We need a housing that fixes a small servo into a robot leg's joint; 15,000 a year. Datum: the underside of the servo's ears, at the middle of its case.
- Servo: case 22.8 × 12.2 mm, 15.9 mm deep below the ears. Ears 32.2 mm overall, holes at 27.8 mm. The output axis is 5.8 mm toward the lead's end. The 3 × 1 mm lead leaves 12 mm down; its 8 × 3 mm plug must pass.
- An M3 pivot bolt points down on the output axis, head 5.5 mm across flats and 2 mm high. It must never turn.
- Flat plates bolt to either broad side with two M3 screws 11 mm apart, 9.5 mm down, reaching 3 mm in. They need steel threads.
- A swinging arm reaches 9.3 mm either side of the output axis and must clear those plates. Its web leaves a 24 mm radius free.
- Torque: 0.18 N·m about the output.

The servo must drop in from above, so this is an open box, injection moulded in ABS; 15,000 a year pays for a mould with slides for the sides and windows.

The box is 19 mm wide, which keeps the side plates 0.2 mm clear of the arm's 9.3 mm tip. The pocket is 12.7 mm wide at its floor. That leaves room in each wall for thin M3 nuts behind 1.2 mm of skin, outside the servo's space. Ribs with small nibs keep the nuts in when no screw holds them.

The floor is 3.45 mm thick. A hexagon seat takes 2 mm of it for the bolt's head, and the servo closes the seat from above. The ear screws share the torque: 0.18 N·m / 27.8 mm = 6.5 N each.

A window of 8.4 × 7.8 mm passes the plug, and a groove from the rim guides the lead down to it. The rim is 32.6 mm long, so the 32.2 mm ears stay within its outline. The far corner sweeps about 23 mm, inside the free radius.

The model, in FreeCAD:

```python
"""Holder. z = 0 lies 6.3 below the underside of the servo's ears (EAR_Z), at the middle of its case; the lead leaves toward +y."""

import math
import FreeCAD as App
import Part
from FreeCAD import Vector

DRAFT = 0.7  # on long faces along a mould's pull
FIX_PITCH = 11  # between the two M3 screws of a side plate
M3_CLEAR = 3.2
NUT_AF = 5.5
THIN_NUT_H = 1.5
BOLT_HEAD_H = 2
NUT_AC = NUT_AF / math.cos(math.radians(30))
NUT_PLAY = 0.15  # across nuts and bolt heads in their seats
SERVO_L, SERVO_W, SERVO_R = 22.8, 12.2, 0.5
SERVO_OFF = 5.8  # from the output to the middle of the case
SERVO_BOTTOM = -9.6
EAR_Z = 6.3
EAR_PITCH = 27.8
HOLDER_W, HOLDER_H, HOLDER_RIM_L, HOLDER_FLOOR_L = 19, 19.6, 32.6, 28.6
HOLDER_R, HOLDER_EDGE_R = 3.5, 1.1
HOLDER_FLOOR = EAR_Z - HOLDER_H
FIX_Z, FIX_SINK = -3.2, 0.25
POCKET_PLAY, LEAD_IN = 0.25, 0.4  # beside, under and at the lead's end of the servo
POCKET_SHIFT = 0.35  # more room at the far end; the servo goes down along that end, which leaves its lead 1.5 in the groove
GROOVE_W, GROOVE_DEPTH = 3.8, 0.45  # for the lead, from rim to window; as deep as the ear screw behind it allows
POCKET_FLOOR = SERVO_BOTTOM - POCKET_PLAY
WINDOW_W, WINDOW_H, WINDOW_Z, WINDOW_R, WINDOW_DRAFT, WINDOW_EDGE_R = 8.4, 7.8, -3.5, 1.2, 2, 0.6
SLOT_W, SLOT_MOUTH_R = 1.1, 0.9
NUT_SKIN = 1.2  # wall between a side plate's nut and the outside
CRUSH_D, CRUSH_GAP = 0.8, 5.3  # two ribs in each nut channel grip the nut's flats
NIB, NIB_RAMP = 0.1, 2  # each rib swells over the nut's shoulder, and the core strips off it
EAR_PILOT = 1.55
VENT_D, VENT_GRID = 1.3, (8.6, 20)
PIVOT_BORE = 3.2


def tan(degrees):
    return math.tan(math.radians(degrees))


def rectangle(length, width, radius, center):
    """A wire parallel to XY, length along x; its corners are sharp if radius is 0."""
    signs = ((1, 1), (-1, 1), (-1, -1), (1, -1))
    if radius == 0:
        points = [center + Vector(sx * length / 2, sy * width / 2, 0) for sx, sy in signs]
        return Part.makePolygon(points + points[:1])
    corners = []
    for i, (sx, sy) in enumerate(signs):
        middle = center + Vector(sx * (length / 2 - radius), sy * (width / 2 - radius), 0)
        corners.append(Part.makeCircle(radius, middle, Vector(0, 0, 1), 90 * i, 90 * i + 90))
    edges = []
    for corner, following in zip(corners, corners[1:] + corners[:1]):
        edges += [corner, Part.makeLine(corner.Vertexes[-1].Point, following.Vertexes[0].Point)]
    return Part.Wire(edges)


def flared_box(length, width, radius, center, height, taper):
    """A box that stands on center and widens upward, by taper degrees on every side."""
    grow = height * tan(taper)
    bottom = rectangle(length, width, radius, center)
    top = rectangle(length + 2 * grow, width + 2 * grow, radius + grow if radius else 0, center + Vector(0, 0, height))
    return Part.makeLoft([bottom, top], True, True)


def holder_slots():
    """The slot down each broad side, with a rounded mouth."""
    top = SLOT_W / 2 + (EAR_Z - POCKET_FLOOR) * tan(DRAFT)
    end, mouth = POCKET_FLOOR + SLOT_W / 2 + POCKET_PLAY, top + SLOT_MOUTH_R
    x = -HOLDER_W
    bend = SLOT_MOUTH_R * math.sqrt(0.5)
    flanks = []
    for side in (1, -1):
        foot = Vector(x, side * SLOT_W / 2, end)
        neck = Vector(x, side * top, EAR_Z - SLOT_MOUTH_R)
        middle = Vector(x, side * (mouth - bend), EAR_Z - SLOT_MOUTH_R + bend)
        rim = Vector(x, side * mouth, EAR_Z)
        flanks.append([
            Part.makeLine(foot, neck),
            Part.Arc(neck, middle, rim).toShape(),
            Part.makeLine(rim, Vector(x, side * mouth, EAR_Z + 1)),
        ])
    right, left = flanks
    bottom = Part.Arc(Vector(x, -SLOT_W / 2, end), Vector(x, 0, end - SLOT_W / 2), Vector(x, SLOT_W / 2, end)).toShape()
    lid = Part.makeLine(Vector(x, mouth, EAR_Z + 1), Vector(x, -mouth, EAR_Z + 1))
    profile = Part.Wire([bottom] + right + [lid] + left[::-1])
    return Part.Face(profile).extrude(Vector(2 * HOLDER_W, 0, 0))


def nut_seats():
    """In each nut channel, a V for the nut's lower flats and two ribs; the nut clicks in under their nibs and stays, with or without a screw."""
    outline = [
        (-FIX_PITCH, FIX_Z - NUT_AC),
        (-FIX_PITCH, FIX_Z),
        (-FIX_PITCH / 2, FIX_Z - NUT_AC / 2),
        (0, FIX_Z),
        (FIX_PITCH / 2, FIX_Z - NUT_AC / 2),
        (FIX_PITCH, FIX_Z),
        (FIX_PITCH, FIX_Z - NUT_AC),
        (-FIX_PITCH, FIX_Z - NUT_AC),
    ]
    profile = Part.makePolygon([Vector(-HOLDER_W, y, z) for y, z in outline])
    seats = Part.Face(profile).extrude(Vector(2 * HOLDER_W, 0, 0))

    rib_outline = [
        (0, -NUT_AC),
        (CRUSH_D / 2, -NUT_AC),
        (CRUSH_D / 2, -2 * NIB),
        (CRUSH_D / 2 + NIB, 0),
        (0, NIB_RAMP),
        (0, -NUT_AC),
    ]
    rib_profile = Part.makePolygon([Vector(r, 0, z) for r, z in rib_outline])
    rib = Part.Face(rib_profile).revolve(Vector(0, 0, 0), Vector(0, 0, 1), 360)
    ribs = []
    for x in (-1, 1):
        for y in (-1, 1):
            for flat in (-1, 1):
                ribs.append(rib.translated(Vector(
                    x * (HOLDER_W - 2 * NUT_SKIN - THIN_NUT_H) / 2,
                    y * FIX_PITCH / 2 + flat * (CRUSH_GAP + CRUSH_D) / 2,
                    FIX_Z + NUT_AC / 4 + 4 * NIB,
                )))
    return seats.multiFuse(ribs)


def holder_pocket():
    """All that is open toward the rim: four nut channels, the servo's pocket, the lead's groove and the seat of the bolt's head."""
    channel_floor, narrower = FIX_Z - NUT_AC, 2 * NUT_AC * tan(DRAFT)
    channel = (HOLDER_W - 2 * NUT_SKIN - narrower, NUT_AF + NUT_PLAY - narrower, 0)
    room = (SERVO_W + 2 * POCKET_PLAY, SERVO_L + 2 * POCKET_PLAY + POCKET_SHIFT, SERVO_R)
    groove_l = SERVO_L / 2 + POCKET_PLAY + GROOVE_DEPTH
    groove = (GROOVE_W, groove_l, SERVO_R / 2)

    seats = nut_seats()
    parts = []
    for y in (-FIX_PITCH / 2, FIX_PITCH / 2):
        parts.append(flared_box(*channel, Vector(0, y, channel_floor), EAR_Z + 1 - channel_floor, DRAFT).cut(seats))
    parts.append(flared_box(*room, Vector(0, -POCKET_SHIFT / 2, POCKET_FLOOR), EAR_Z + 1 - POCKET_FLOOR, DRAFT))
    parts.append(flared_box(*groove, Vector(0, groove_l / 2, WINDOW_Z), EAR_Z + 1 - WINDOW_Z, DRAFT))
    for outline, y in (
        (channel, -FIX_PITCH / 2),
        (channel, FIX_PITCH / 2),
        (room, -POCKET_SHIFT / 2),
        (groove, groove_l / 2),
    ):
        parts.append(flared_box(*outline, Vector(0, y, EAR_Z - LEAD_IN), 1, 40))

    hexagons = []  # it keeps the bolt from turning, and the servo shuts it
    for depth in (0, BOLT_HEAD_H):
        radius = ((NUT_AF + NUT_PLAY) / 2 - depth * tan(DRAFT)) / math.cos(math.radians(30))
        points = []
        for i in range(6):
            angle = math.radians(60 * i)
            points.append(Vector(radius * math.cos(angle), SERVO_OFF + radius * math.sin(angle), POCKET_FLOOR - depth))
        hexagons.append(Part.makePolygon(points + points[:1]))
    parts.append(Part.makeLoft(hexagons, True, True))
    parts.append(holder_slots())
    return parts[0].multiFuse(parts[1:])


def holder_window():
    """The window in the +y end."""
    window = flared_box(WINDOW_W, WINDOW_H, WINDOW_R, Vector(0, 0, 0), HOLDER_RIM_L / 4, WINDOW_DRAFT)
    window.Placement = App.Placement(Vector(0, SERVO_L / 2 - 1, WINDOW_Z), App.Rotation(Vector(1, 0, 0), -90))
    return window


def holder_pilots():
    pilots = []
    for y in (-EAR_PITCH / 2, EAR_PITCH / 2):
        pilots.append(Part.makeCone(
            EAR_PILOT / 2 - (EAR_Z - WINDOW_Z) * tan(DRAFT),
            EAR_PILOT / 2 + tan(DRAFT),
            EAR_Z + 1 - WINDOW_Z,
            Vector(0, y, WINDOW_Z),
        ))
    return pilots


def holder_outside():
    outlines = []
    for z, length in ((HOLDER_FLOOR, HOLDER_FLOOR_L), (EAR_Z, HOLDER_RIM_L)):
        outlines.append(rectangle(HOLDER_W, length, HOLDER_R, Vector(0, 0, z)))
    outside = Part.makeLoft(outlines, True, True)
    level_edges = [edge for edge in outside.Edges if edge.BoundBox.ZLength < 0.01]
    return outside.makeFillet(HOLDER_EDGE_R, level_edges)


holder = holder_outside()
window = holder_window()
for angle in (0, 180):
    holder = holder.cut(window.rotated(Vector(0, 0, 0), Vector(0, 0, 1), angle))
window_edges = [
    edge
    for face in holder.Faces
    for wire in face.Wires
    if not wire.isSame(face.OuterWire)
    for edge in wire.Edges
]
holder = holder.makeFillet(WINDOW_EDGE_R, window_edges)
holder = holder.cut(holder_pocket())
holder = holder.cut(holder_pilots())

holes = []
for side in (1, -1):
    for y in (-FIX_PITCH / 2, FIX_PITCH / 2):
        start, inward = Vector(side * (HOLDER_W / 2 + 1), y, FIX_Z), Vector(-side, 0, 0)
        holes.append(Part.makeCylinder(M3_CLEAR / 2, HOLDER_W / 4, start, inward))
        holes.append(Part.makeCone(M3_CLEAR / 2 + FIX_SINK + 1, M3_CLEAR / 2, FIX_SINK + 1, start, inward))
holder = holder.cut(holes)

floor_h = POCKET_FLOOR - HOLDER_FLOOR
bores = [(PIVOT_BORE / 2, 0, SERVO_OFF)]
for x in (-VENT_GRID[0] / 2, VENT_GRID[0] / 2):
    for y in (-VENT_GRID[1] / 2, VENT_GRID[1] / 2):
        bores.append((VENT_D / 2, x, y))
holder = holder.cut([
    Part.makeCone(radius, radius - floor_h * tan(DRAFT), floor_h, Vector(x, y, HOLDER_FLOOR))
    for radius, x, y in bores
])

result = holder.removeSplitter()
Part.show(result)
```
